A motor's power cable, 7 mm thick, has to leave forward, along the housing. This part covers the place where its cores enter and holds the cable. Sizes are from an aluminium pad's face, its front edge and its centreline.

- Two M2.5 threads, 4.5 mm deep, 8.5 mm either side and 9 mm back.
- Slot for the cores, 9 mm wide, from 5.5 to 16 mm back.
- A 1.6 mm rubber gasket covers 25 x 18 mm of the pad and should close to 1.2, with 5.2 mm holes round the screws.
- The cable wears a rubber bush, 9 mm in diameter and 3.5 long, with a 10.4 mm flange outside, and a ferrule, 8 mm across flats and 3.5 long.
- Cable pull 50 N, plus twist.
- Room: 18 mm high, 26 wide, up to 10 forward of the pad, where the housing lies 0.5 mm lower.
- IP65, 90 °C, flame-retardant. One mould slide at most. 50,000 a year.

PBT-GF30 in its V0 grade meets the heat and flame demands and moulds in 1.5 mm walls. The cavity opens toward the pad, and the one slide forms the cable's bore from the front.

That bore is 8.8 mm for the 9 mm bush, which it squeezes, then 7.4 mm for the jacket. Behind it the ferrule bears on a wall: 50 N on about 12 mm² is 4 MPa. The ferrule's flats lie in a channel 8.6 mm wide at its mouth, which stops twist, and a groove in the roof takes its top corner.

The cable's axis is 6.5 mm above the pad and the roof ends at 12.2. A band over the entry adds 0.6 mm where the bore thins the roof. The nose reaches 5 mm ahead of the pad.

Two stops, 4.6 mm across and 1.2 high, set the gasket's squeeze whatever the screws' torque. The screw heads sink into pockets of 5.2 x 6.6 mm.

CAD program (CadQuery, mm):

```python
"""Hood.

The origin is on the motor's axis: x runs outward, with the pad's face at 30.3, y across from the pad's centreline,
and z to the rear, with the pad's front edge at 76.5. The lead is the cable, and the lead clamp its ferrule.
"""

import cadquery as cq

Z_REAR = 76.5
PAD_X, HOOD_W, HOOD_TOP, Z_HOOD, HOOD_WALL, HOOD_EDGE = 30.3, 25, 42.5, (71.5, 94.5), 1.5, 5
POWER_X = 36.8
HOOD_SCREW_Y = 8.5
Z_HOOD_SCREW = 85.5
HOOD_SEAT_X = 36.5
POCKET_W, POCKET_L = 5.2, 6.6  # for the screws' heads
BROW_W, BROW_H, Z_BROW = 24, 0.6, (71.8, 81.5)  # the raised band over the lead's entry
HOOD_BOSS_L, HOOD_STOP_D, HOOD_BORE, CHANNEL_W = 9.4, 4.6, 8.8, 8.6
HOOD_GAP = 1.2
Z_LEAD_CLAMP = 78.3
LEAD_D = 7
BUSH_L = 3.5
HOOD_X = PAD_X + HOOD_GAP
SCREWS = [(s * HOOD_SCREW_Y, Z_HOOD_SCREW) for s in (1, -1)]


def side(x):
    """A plane parallel to the pad's face, at this x; its sketch axes are the motor's y and z."""
    return cq.Workplane("YZ", origin=(x, 0, 0))


def hood_block(foot, top, width, front, rear):
    """Drafted, with round shoulders and ends."""
    part = (
        side(foot)
        .center(0, (front + rear) / 2)
        .rect(width, rear - front)
        .extrude(top - foot, taper=2)
        .faces(">X")
        .edges("|Z")
        .fillet(HOOD_EDGE)
    )
    for end in ("<Z", ">Z"):
        part = part.faces(end).edges().filter(lambda e: e.Center().x > foot + 0.1).fillet(1.5)
    return part


def hood_skin():
    brow = hood_block(HOOD_X + 1, HOOD_TOP + BROW_H, BROW_W, *Z_BROW)
    return hood_block(HOOD_X, HOOD_TOP, HOOD_W, *Z_HOOD).union(brow)


def hood_room():
    """A channel whose walls key the lead clamp, a chamber behind the screws, and two pockets each side."""
    nose, start, end = Z_HOOD[0] + HOOD_WALL + 0.4, Z_REAR + HOOD_WALL, Z_HOOD[1] - HOOD_WALL - 0.4
    width, roof, behind = HOOD_W - 2 * HOOD_WALL - 2, HOOD_TOP - HOOD_WALL, Z_HOOD_SCREW + HOOD_BOSS_L / 2
    height, length = HOOD_TOP - HOOD_X, Z_HOOD[1] - Z_HOOD[0]

    channel = side(HOOD_X).center(0, (start + end) / 2).rect(CHANNEL_W, end - start).extrude(height, taper=1.5)
    chamber = side(HOOD_X).center(0, (behind + end) / 2).rect(width, end - behind).extrude(height, taper=1.5)
    room = channel.union(chamber)
    for a, b in ((nose, Z_REAR), (start, Z_HOOD_SCREW - HOOD_BOSS_L / 2)):
        pockets = (
            side(HOOD_X)
            .pushPoints([(s * (width / 2 - 2), (a + b) / 2) for s in (1, -1)])
            .rect(4, b - a)
            .extrude(height, taper=1.5)
        )
        room = room.union(pockets)

    # the roof, with a groove for the clamp's corner
    groove = (
        cq.Workplane("XY", origin=(0, 0, Z_HOOD[0]))
        .polyline([(roof, -1.3), (roof + 0.4, -0.6), (roof + 0.4, 0.6), (roof, 1.3)])
        .close()
        .extrude(length)
    )
    envelope = (
        cq.Workplane("XY", origin=(HOOD_X, 0, Z_HOOD[0]))
        .rect(2 * (roof - HOOD_X), width + 1.6)
        .extrude(length)
        .edges("|Z")
        .fillet(HOOD_EDGE - HOOD_WALL)
        .union(groove)
    )
    return room.intersect(envelope)


def hood_screw_holes():
    holes = side(PAD_X).pushPoints(SCREWS).circle(1.35).extrude(HOOD_SEAT_X - PAD_X, taper=-1)
    outline = cq.Sketch().push(SCREWS).rect(POCKET_W, POCKET_L).reset().vertices().fillet(1)
    pockets = side(HOOD_SEAT_X).placeSketch(outline).extrude(HOOD_TOP - HOOD_SEAT_X + 1, taper=-1)
    return holes.union(pockets)


def hood_stops():
    """They pass through the gasket and stop on the pad when it is squeezed by a quarter."""
    return side(PAD_X).pushPoints(SCREWS).circle(HOOD_STOP_D / 2).extrude(HOOD_X - PAD_X)


def hood_bore():
    """The seat of the bush, and the jacket's way behind it."""
    front, seat, jacket = Z_HOOD[0], HOOD_BORE / 2, LEAD_D / 2 + 0.2
    return (
        cq.Workplane("XY", origin=(POWER_X, 0, front - 1))
        .circle(seat)
        .extrude(BUSH_L + 1.5)
        .faces(">Z")
        .workplane()
        .circle(jacket)
        .extrude(Z_LEAD_CLAMP - front - BUSH_L)
    )


result = (
    hood_skin()
    .union(hood_stops())
    .cut(hood_room())
    .cut(hood_screw_holes())
    .cut(hood_bore())
)
```
